An intermediate gear is wanted for a toy's drive, 50,000 a year. It takes the motion from a worm and hands it to an output gear higher up, with 75:1 in all.

It turns on a fixed steel pin, 2 mm across. Take its lower seat as z 0; the cover's face is at z 11.45. The acetal worm has one start, module 0.5, pitch diameter 5 mm. Its axis is level, at z 1.35 and 10.05 mm from the pin. The acetal output gear has 30 teeth of module 0.6, lies between z 9.2 and z 11.2, and its axis is 12.78 mm from the pin.

The output turns at 50 rpm. A clutch limits it to 18 N mm. The gears are greased and run for a minute at a time.

With one worm start, 30 teeth give 30:1. The remaining 2.5:1 needs a 12-tooth pinion for the 30-tooth output gear. Both are one moulding, so no joint carries torque. I use PA6 because both mating gears are acetal, and unlike plastics wear better together.

Twelve teeth would be undercut at standard depth, since (17 - 12) / 17 = 0.29. A profile shift of 0.3 avoids that and gives the 12.78 mm centre distance.

The wheel is 2.6 mm thick. Its teeth are straight, although the worm's lead angle is 5.7 degrees; the backlash takes the difference, and the mould opens without turning. The pinion rises to 11.15 mm to cover nearly all of the output gear's width.

At the clutch's limit the pinion's teeth carry 18 N mm / 9 mm = 2 N. The bore is 2.15 mm, for free running on the pin, and is countersunk below. End play is about 0.3 mm.

The part in FreeCAD (millimetres):

```python
"""Worm wheel. Straight teeth, whose backlash takes the worm's lead angle of 5.7 degrees; a pinion above."""

import math
import FreeCAD as App
import Part
from FreeCAD import Vector

DRAFT = 0.6
MOTOR_Z = 36.2
WORM_MODULE, SPUR_MODULE, PRESSURE_ANGLE, TOOTH_THINNING = 0.5, 0.6, 20, 0.06
WHEEL_TEETH = 30
PINION_TEETH = 12
PINION_SHIFT = 0.3
WHEEL_T, COLLAR_D, COLLAR_H, OUTPUT_Z, OUTPUT_T = 2.6, 9, 0.7, 44.05, 2
PIN_D = 2
RUNNING_PLAY = 0.15
LEAD_IN = 0.3
WHEEL_Z, GEAR_TOP_Z = MOTOR_Z - WHEEL_T / 2, OUTPUT_Z + OUTPUT_T


def polar(radius, angle):
    return Vector(radius * math.cos(math.radians(angle)), radius * math.sin(math.radians(angle)), 0)


def post(d, root, end, at=(0, 0), draft=DRAFT):
    """A drafted boss or core pin from the height root to its free end, where it is d across."""
    height = abs(end - root)
    return Part.makeCone(d / 2 + height * math.tan(math.radians(draft)), d / 2, height, Vector(*at, root), Vector(0, 0, end - root))


def lead_in(d, mouth, way, at=(0, 0)):
    """The countersink at the mouth of a hole that runs up (1) or down (-1)."""
    return Part.makeCone(d / 2 + LEAD_IN, d / 2 - LEAD_IN, 2 * LEAD_IN, Vector(*at, mouth), Vector(0, 0, way))


def gear_outline(teeth, module, shift=0):
    """Involute teeth, one of them on +x."""
    pitch_r, pressure = module * teeth / 2, math.radians(PRESSURE_ANGLE)
    base, root, tip = pitch_r * math.cos(pressure), pitch_r - module * (1.25 - shift), pitch_r + module * (1 + shift)
    start = max(base, root + 0.1)
    thickness = module * (math.pi / 2 + 2 * shift * math.tan(pressure)) - TOOTH_THINNING

    def involute(r):
        angle = math.acos(min(base / r, 1))
        return math.tan(angle) - angle

    def flank(r, middle, side):
        return polar(r, middle + side * math.degrees(thickness / (2 * pitch_r) + involute(pitch_r) - involute(r)))

    edges = []
    for k in range(teeth):
        middle = 360 * k / teeth
        rising = [flank(r, middle, -1) for r in (start, (start + tip) / 2, tip)]
        falling = [flank(r, middle, 1) for r in (tip, (start + tip) / 2, start)]
        edges += [
            Part.LineSegment(flank(root, middle, -1), rising[0]).toShape(),
            Part.Arc(*rising).toShape(),
            Part.LineSegment(rising[-1], falling[0]).toShape(),
            Part.Arc(*falling).toShape(),
            Part.LineSegment(falling[-1], flank(root, middle, 1)).toShape(),
            Part.LineSegment(flank(root, middle, 1), flank(root, middle + 360 / teeth, -1)).toShape(),
        ]
    return Part.Face(Part.Wire(edges))


wheel = gear_outline(WHEEL_TEETH, WORM_MODULE).extrude(Vector(0, 0, WHEEL_T))
collar = post(COLLAR_D, WHEEL_T, WHEEL_T + COLLAR_H, draft=10)
pinion = gear_outline(PINION_TEETH, SPUR_MODULE, PINION_SHIFT).extrude(Vector(0, 0, GEAR_TOP_Z - WHEEL_Z - WHEEL_T))
pinion.translate(Vector(0, 0, WHEEL_T))
wheel = wheel.fuse(collar).fuse(pinion).removeSplitter()
wheel = wheel.cut(Part.makeCylinder((PIN_D + RUNNING_PLAY) / 2, GEAR_TOP_Z - WHEEL_Z + 2, Vector(0, 0, -1)))
wheel = wheel.cut(lead_in(PIN_D + RUNNING_PLAY, 0, 1))

result = wheel
Part.show(result)
```
